A robot's base has a ring-shaped floor on which a braided cable bundle rolls out and lifts off as the arm turns ±155°. This part keeps the braid off the painted casting.

Measured from the base's vertical axis:
- The floor is flat between radii of 99.5 and 139.3 mm; cast fillets rise on both sides.
- The bundle is 27 mm across. Its centre runs at a radius of 124 mm, 16 mm above the floor.
- Cover the floor from 100° through 0° to −108°.
- A cable clip's seat begins at 107°, and an earth screw's seat at −117°.
- The part must stay put under the rubbing, and nothing on it may catch the braid.
- Dry, dusty room behind a cover; 600 a year.

The bundle needs a smooth track that fits under it. Its underside is 16 − 13.5 = 2.5 mm above the floor, so a 2 mm sheet leaves 0.5 mm. I choose acetal because it slides well without grease, which would gather dust here.

The part is a flat arc, laser cut in one pass with no bends. It runs from radius 100 to 139 mm, between the two fillets, and from 104° to −112°, short of the clip and the earth screw.

Two 5.5 mm holes take M5 button-head screws, one near each end. They lie at a radius of 106 mm, inward of the bundle's line of contact at 124 mm. The bundle's flank reaches in only to 110.5 mm, so the low heads stay beside it.

The part in CadQuery (millimetres):

```python
"""Loop liner."""

import math
import cadquery as cq

SHEET = 2
CLEAR = {3: 3.4, 4: 4.5, 5: 5.5, 6: 6.6, 8: 9, 10: 11, 12: 14}
LINER_R = (100, 139)
LINER_ENDS = (-112, 104)
LINER_SCREWS = (106, (-107, 99))


def polar(r, angle, centre=(0, 0)):
    return centre[0] + r * math.cos(math.radians(angle)), centre[1] + r * math.sin(math.radians(angle))


inner, outer = LINER_R
start, end = LINER_ENDS
middle = (start + end) / 2

result = (
    cq.Workplane("XY")
    .moveTo(*polar(inner, start))
    .lineTo(*polar(outer, start))
    .threePointArc(polar(outer, middle), polar(outer, end))
    .lineTo(*polar(inner, end))
    .threePointArc(polar(inner, middle), polar(inner, start))
    .close()
    .extrude(SHEET)
    .faces(">Z")
    .workplane(origin=(0, 0, SHEET))
    .pushPoints([polar(LINER_SCREWS[0], a) for a in LINER_SCREWS[1]])
    .hole(CLEAR[5])
)
```
